A rotary vane pump with its motor, 22 kg in all, stands on four rubber mounts at the back of a welded frame, and needs a base there. Taking the point under the pump's inlet as the datum, with y to the back, the mounts' M8 studs, 6.35 mm long, stand at x = ±72 mm and y = -70 and +150 mm; the frame offers a rear rail whose inner face lies at y = 212 mm, and a channel whose left edge lies at x = 234 mm, with tops in one plane. The motor hangs out to the front, beyond the mounts, so about three quarters of the weight rests on the front pair. The pump runs at 1,440 rpm indoors, and nothing else supports it; 30 are needed a year.

Only two sides have support, so I treat the tray as a shelf that sticks out from the rear rail. The front mounts then stand 282 mm out. With three quarters of the weight on them and a quarter on the rear ones, the moment at the rail is about 49 N m, which gives 20 MPa in a plate 365 mm wide and 6.35 mm thick. The front would sag by about 0.8 mm. Sheet of 3 mm would sag by about 7 mm, too soft under a running pump.

The plate lies 10 mm over the rail and 14 mm over the channel, and is welded to both. Its thickness also equals the length of the mounts' studs, so they screw into four tapped M8 holes and no nuts are needed underneath.

The outline, 365 x 322 mm, has its front right corner cut off by 155 mm and all corners rounded to 6 mm. S235 plate cut by laser needs no tooling.

The part in build123d (millimetres):

```python
"""Pump tray. Plate under the backing pump, with its origin under that pump's inlet."""

from build123d import *

RIGHT = (1, 0, 0)
BACK = (0, 1, 0)
UP = (0, 0, 1)
PLATE = 6.35
TRAY_X, TRAY_Y, TRAY_CUT = (495, 860), (850, 1172), 155  # backing pump's tray
BACKING_X = 612
BACKING_Y = 950
BACKING_FEET = [(x, y) for x in (-150, 70) for y in (-72, 72)]
CUT = Mode.SUBTRACT
STANDING = (Align.CENTER, Align.CENTER, Align.MIN)


def aim(at, z=UP, x=None):
    """A place whose z (and x) point as given."""
    return Plane(at, x_dir=x or (BACK if abs(z[0]) > 0.01 else RIGHT), z_dir=z).location


def block(x, y, z, mode=Mode.ADD, r=0):
    """A block between the given limits; r rounds its edges along z."""
    with BuildSketch(Plane.XY.offset(z[0])) as sketch:
        with Locations((sum(x) / 2, sum(y) / 2)):
            RectangleRounded(x[1] - x[0], y[1] - y[0], r) if r else Rectangle(x[1] - x[0], y[1] - y[0])
    extrude(sketch.sketch, z[1] - z[0], mode=mode)


def rods(d, starts, way, length, mode=Mode.ADD):
    with Locations(*[aim(start, way) for start in starts]):
        Cylinder(d / 2, length, align=STANDING, mode=mode)


def drill(d, starts, way, depth):
    rods(d, starts, way, depth, CUT)


def holes(d, points, z0, z1):
    """Holes along z."""
    drill(d, [(x, y, z0) for x, y in points], UP, z1 - z0)


with BuildPart() as tray:
    block([x - BACKING_X for x in TRAY_X], [y - BACKING_Y for y in TRAY_Y], (0, PLATE))
    chamfer(tray.edges().filter_by(Axis.Z).group_by(Axis.Y)[0].sort_by(Axis.X)[-1], TRAY_CUT)
    fillet(tray.edges().filter_by(Axis.Z), 6)
    holes(8, [(y, -x) for x, y in BACKING_FEET], 0, PLATE)

result = tray.part
```
